If a robot's swing axis overruns, a dog on the turning part pushes a crushable cartridge against a fixed end. This part guides the cartridge and provides both ends. Datum: swing axis; angles from the middle.

- Dog: 30 mm wide and 60 mm long, at radius 274 mm, its tip 28 mm above the shelf. It must run in and out through both ends.
- Cartridge: 150 mm long over two shoes, each 70 wide, 20 thick and 40 mm high with R7 corners. It lies on a chord 266 mm from the axis and slides 23.5° each way.
- End load: 85 kN.
- Shelf below: six M12 threads (±3°, ±15°, ±21°) and two 16 mm dowels (±9°), all at radius 290 mm. The dowels stand 16 mm proud.
- A keeper plate screws on top: four M6, radius 316.5 mm, ±14° and ±42°.
- A reducer fills radius 225 mm. The other turning parts pass 76 mm above the shelf.
- Behind the middle stands a flat wall of the base, 326 mm from the axis and 20 mm high above the shelf.
- 40 a year.

The end must stop a 70 mm shoe and let a 30 mm dog through. So I mill two arcs into one block: a 71 mm way for the cartridge, closed at both ends, and a 38 mm way for the dog that runs right out.

The block is S355 plate, flame cut to a 94° arc and 65 mm thick. Its outer arc is cut 4 mm over size and milled to radius 324.5 mm, because it clears the wall behind it by only 1.5 mm and a flame cut this deep can stray further. The cartridge way is 41 mm deep, which leaves a 24 mm floor with the M12 heads sunk 13 mm into it.

Its ends are flat, to meet the shoes squarely. Beside the dog's way about 16 mm of flat shoe bears over 40 mm of height: 85 kN / 660 mm² = 130 MPa on average, and some 180 MPa on the narrower inner side.

Six M12 at 60 kN hold 54 kN by friction. The dowels take the other 31 kN at 77 MPa.

Four 6.6 mm holes near the ends hold the block on its milling fixture.

The part in CadQuery (millimetres):

```python
"""Stop channel. The swing axis is z, the middle lies on +y, and z = 0 is the floor of the ways, 24 above the shelf."""

import math
import cadquery as cq

OVERRUN = 1
PITCH = {3: 0.5, 4: 0.7, 5: 0.8, 6: 1, 8: 1.25, 10: 1.5, 12: 1.75, 16: 2, 20: 2.5}
CLEAR = {3: 3.4, 4: 4.5, 5: 5.5, 6: 6.6, 8: 9, 10: 11, 12: 13.5, 16: 17.5, 20: 22}
SINK = {4: 7.5, 5: 9.5, 6: 11, 8: 15, 10: 18, 12: 20.5, 16: 25}  # counterbores


def around(radius, angles):
    """Points on a circle about the swing axis, at angles from +y."""
    return [(-radius * math.sin(math.radians(a)), radius * math.cos(math.radians(a))) for a in angles]


def tapped(body, z, places, d, depth):
    """Threads at their major diameter; a blind one has its core drilled three pitches further."""
    return (
        body.copyWorkplane(cq.Workplane("XY", origin=(0, 0, z)))
        .pushPoints(places)
        .cboreHole(round(d - PITCH[d], 1), d, depth, depth + 3 * PITCH[d])
    )


DOWEL_D = 16
DOWEL_SUNK = 20
S_STOP_R = 274
CHANNEL_W = 71
CHANNEL_WALL = 15
DOG_W = 30
DOG_L = 60
DOG_PLAY = 4
CRUSH_L = 110
STOP_SHOE_T = 20
STOP_SHOE_H = 40
STOP_SHOE_R = 7
CARTRIDGE_END = CRUSH_L / 2 + STOP_SHOE_T
CHANNEL_H = STOP_SHOE_H + 1
S_STOP_TRAVEL = round(math.degrees(math.asin((CARTRIDGE_END + DOG_L / 2) / S_STOP_R)) + OVERRUN, 1)
CHANNEL_IN, CHANNEL_OUT, CHANNEL_ANGLE, CHANNEL_FLOOR = S_STOP_R - CHANNEL_W / 2 - 10, S_STOP_R + CHANNEL_W / 2 + CHANNEL_WALL, 47, 24
CHANNEL_HOLES = around(290, range(-21, 22, 6))
CHANNEL_PINS, CHANNEL_SCREWS, CHANNEL_SUNK, SHELF_DOWEL_SUNK = CHANNEL_HOLES[2::3], [hole for k, hole in enumerate(CHANNEL_HOLES) if k % 3 < 2], 13, 24
CHANNEL_CLAMP_HOLES = around(302, (-44, -41, 41, 44))  # for the machining fixture
KEEPER_SCREWS = around(CHANNEL_OUT - 8, range(-42, 43, 28))


def sector(inner, outer, angle, corner, bottom=0):
    """Part of a ring, that far to each side of +y, with rounded corners."""
    return ring_within(inner, outer, [(0, 0), *around(2 * outer, (-angle, angle))], corner, bottom)


def ring_within(inner, outer, corners, radius, bottom=0):
    """The part of a ring inside a polygon, from the bottom up to the top of the channel."""
    plane = cq.Plane(origin=(0, 0, bottom))
    height = CHANNEL_H - bottom
    return (
        cq.Workplane(plane)
        .circle(outer)
        .circle(inner)
        .extrude(height)
        .intersect(cq.Workplane(plane).polyline(corners).close().extrude(height))
        .edges("|Z")
        .fillet(radius)
    )


def cartridge_way(corner=STOP_SHOE_R - 0.5):
    """Its ends lie flat against the shoes."""
    sin, cos = math.sin(math.radians(S_STOP_TRAVEL)), math.cos(math.radians(S_STOP_TRAVEL))
    ends = [
        (way * (CARTRIDGE_END * cos + y * sin), y * cos - CARTRIDGE_END * sin)
        for way, y in ((1, 0), (1, 2 * S_STOP_R), (-1, 2 * S_STOP_R), (-1, 0))
    ]
    return ring_within(S_STOP_R - CHANNEL_W / 2, S_STOP_R + CHANNEL_W / 2, ends, corner)


def dog_way():
    return sector(S_STOP_R - DOG_W / 2 - DOG_PLAY, S_STOP_R + DOG_W / 2 + DOG_PLAY, CHANNEL_ANGLE + 3, 11)


channel = (
    sector(CHANNEL_IN, CHANNEL_OUT, CHANNEL_ANGLE, 8, bottom=-CHANNEL_FLOOR)
    .cut(cartridge_way())
    .cut(dog_way())
)
channel = (
    channel.copyWorkplane(cq.Workplane("XY"))
    .pushPoints(CHANNEL_SCREWS)
    .cboreHole(CLEAR[12], SINK[12], CHANNEL_SUNK, CHANNEL_FLOOR)
)
channel = (
    channel.copyWorkplane(cq.Workplane("XY", origin=(0, 0, -CHANNEL_FLOOR)))
    .pushPoints(CHANNEL_PINS)
    .circle(DOWEL_D / 2)
    .cutBlind(2 * DOWEL_SUNK - SHELF_DOWEL_SUNK + 0.3)
)
channel = (
    channel.copyWorkplane(cq.Workplane("XY", origin=(0, 0, CHANNEL_H)))
    .pushPoints(CHANNEL_CLAMP_HOLES)
    .hole(CLEAR[6], CHANNEL_FLOOR + CHANNEL_H)
)
channel = tapped(channel, CHANNEL_H, KEEPER_SCREWS, 6, 12)

result = channel
```
